A servo tilts a small camera by 45° up and down behind a clear dome. You design what joins the two. It works dry, in air; 50 a year.

Origin on the tilt axis, which is y; x points forward at zero tilt.

The servo's horn lies from y 13 to 16. It is a single arm, 7 mm wide with round ends, and runs from the axis to a second centre 9 mm ahead. An M2.5 thread in the shaft opens toward +y on the axis. The servo can push 0.25 N m if the camera jams.

The camera board is 32 mm square and weighs 17 g. Its four 2.4 mm holes form a 28 mm square, centred on the x axis, and its back lies at x 21. The fixed servo holder reaches 12.5 mm ahead of, above and below the axis, for y below 8. The dome's inside is a sphere of 41 mm radius about x 7.

The load is tiny, the shape awkward and the number small, so I print it in PA12 as one piece.

A plate 37 × 34 mm and 3 mm thick stands across the view at x 15. Its back passes the fixed holder with 2.5 mm to spare at every tilt. Four posts carry the board at x 21, so solder joints on its back stay clear of the plate. Their 1.8 mm holes take 2.2 mm tapping screws, which suit a part that is rarely undone.

One arm is enough for 25 g. It is 5.5 mm thick, from y 13 to 18.5, and widens from 12 mm at the axis to 22 mm at the plate.

The horn lies in a pocket 3 mm deep, with 0.2 mm play a side. The pocket's walls carry the torque, at most 250 / 9 = 28 N at the horn's end, and the M2.5 screw on the axis only keeps the arm on. Behind the pocket 2.5 mm of material is left for its head.

CAD program (build123d, mm):

```python
"""Camera cradle."""

from functools import cache
from build123d import *

CORNERS = [(1, 1), (1, -1), (-1, 1), (-1, -1)]
CLEARANCE = {2.5: 2.9, 3: 3.4, 4: 4.5, 5: 5.5}  # ISO 273, medium
PRINT_PLAY = 0.2
PILOT_22 = 1.8
HORN = (9, 7)
HORN_Z = (5, 8)
CRADLE_PLATE_X, CRADLE_ARM_Y, CAMERA, CAMERA_HOLES, CAMERA_X = 15, (13, 18.5), 32, 28, 21
BELOW = (Align.CENTER, Align.CENTER, Align.MAX)


def drill(d, depth):
    Cylinder(d / 2, depth, align=BELOW, mode=Mode.SUBTRACT)


def facing(origin, normal):
    """A place on a face, with its z out of the face."""
    return Plane(origin, z_dir=normal).location


def square(length, width=None):
    return [(sx * length / 2, sy * (width or length) / 2) for sx, sy in CORNERS]


CAMERA_POSTS = [facing((CAMERA_X, y, z), (1, 0, 0)) for y, z in square(CAMERA_HOLES)]


def horn_plan(plane, play=0):
    with BuildSketch(plane) as plan:
        with Locations((HORN[0] / 2, 0)):
            SlotCenterToCenter(HORN[0], HORN[1] + 2 * play)
    return plan.sketch


@cache
def make_camera_cradle():
    """About the tilt axis, its own y; the servo's horn lies in a pocket of its arm."""
    with BuildPart() as part:
        with BuildSketch(Plane.YZ.offset(CRADLE_PLATE_X)):
            RectangleRounded(2 * CRADLE_ARM_Y[1], CAMERA + 2, 3)
        extrude(amount=3)
        with BuildSketch(Plane.XZ.offset(-CRADLE_ARM_Y[1])):
            Circle(6)
            Polygon((0, -6), (CRADLE_PLATE_X, -11), (CRADLE_PLATE_X, 11), (0, 6), align=None)
        extrude(amount=CRADLE_ARM_Y[1] - CRADLE_ARM_Y[0])
        with Locations(CAMERA_POSTS):
            Cylinder(2.6, CAMERA_X - CRADLE_PLATE_X, align=BELOW)
            drill(PILOT_22, CAMERA_X - CRADLE_PLATE_X)
        extrude(horn_plan(Plane.XZ.offset(-CRADLE_ARM_Y[0]), PRINT_PLAY), HORN_Z[0] - HORN_Z[1], mode=Mode.SUBTRACT)
        with Locations(facing((0, CRADLE_ARM_Y[0], 0), (0, -1, 0))):
            drill(CLEARANCE[2.5], CRADLE_ARM_Y[1] - CRADLE_ARM_Y[0])
    return part.part


result = make_camera_cradle()
```
